- Keeps the foot of a jack's ram central in its cylinder.
- Heights are from the ram's foot.
- Sits on a steel spigot of 21.96 mm diameter, above a circlip groove whose upper face is at 3.3 mm.
- The lips of a cup seal hang down to 15.8 mm and must not be touched.
- Cylinder: honed steel, 32 mm bore, 115 mm of slow travel.
- Side force: up to about 24 kN at full lift, estimated.
- Oil at up to 67 MPa comes from below and has to reach the cup.
- One in each jack, 3,000 a year. Runs in clean hydraulic oil.

A bearing that slides on a honed steel bore under high side load should wear before the bore does, so this is phosphor bronze, turned from bar.

There is 12.5 mm between circlip and cup. I use 12 mm, which leaves the lips 0.5 mm free. With 0.3 mm edges the bearing length is 11.4 mm, and the pressure is 24 kN / (31.92 × 11.4 mm) = 66 MPa. That is high, but the travel is slow and always in oil.

The outside is 31.92 mm, for 0.08 mm of play in the cylinder. The bore is 22 mm, for 0.04 mm on the spigot.

Such small gaps would feed the cup slowly, so two 2 mm holes run through the ring, midway between bore and rim.

CAD program (CadQuery, mm):

```python
"""Guide ring; z = 0 is its lower face, 3.3 mm above the ram's foot."""

import cadquery as cq

BORE = 32
SPIGOT_D = 22
PISTON_PLAY = 0.08
RING_BREAK = 0.3
GUIDE_L = 12
GUIDE_HOLE = 2

guide = (
    cq.Workplane("XY")
    .circle((BORE - PISTON_PLAY) / 2)
    .circle(SPIGOT_D / 2)
    .extrude(GUIDE_L)
    .edges("%CIRCLE")
    .chamfer(RING_BREAK)
    .faces(">Z")
    .workplane(origin=(0, 0, 0))
    .polarArray((BORE + SPIGOT_D) / 4, 0, 360, 2)
    .hole(GUIDE_HOLE)
)

result = guide
```
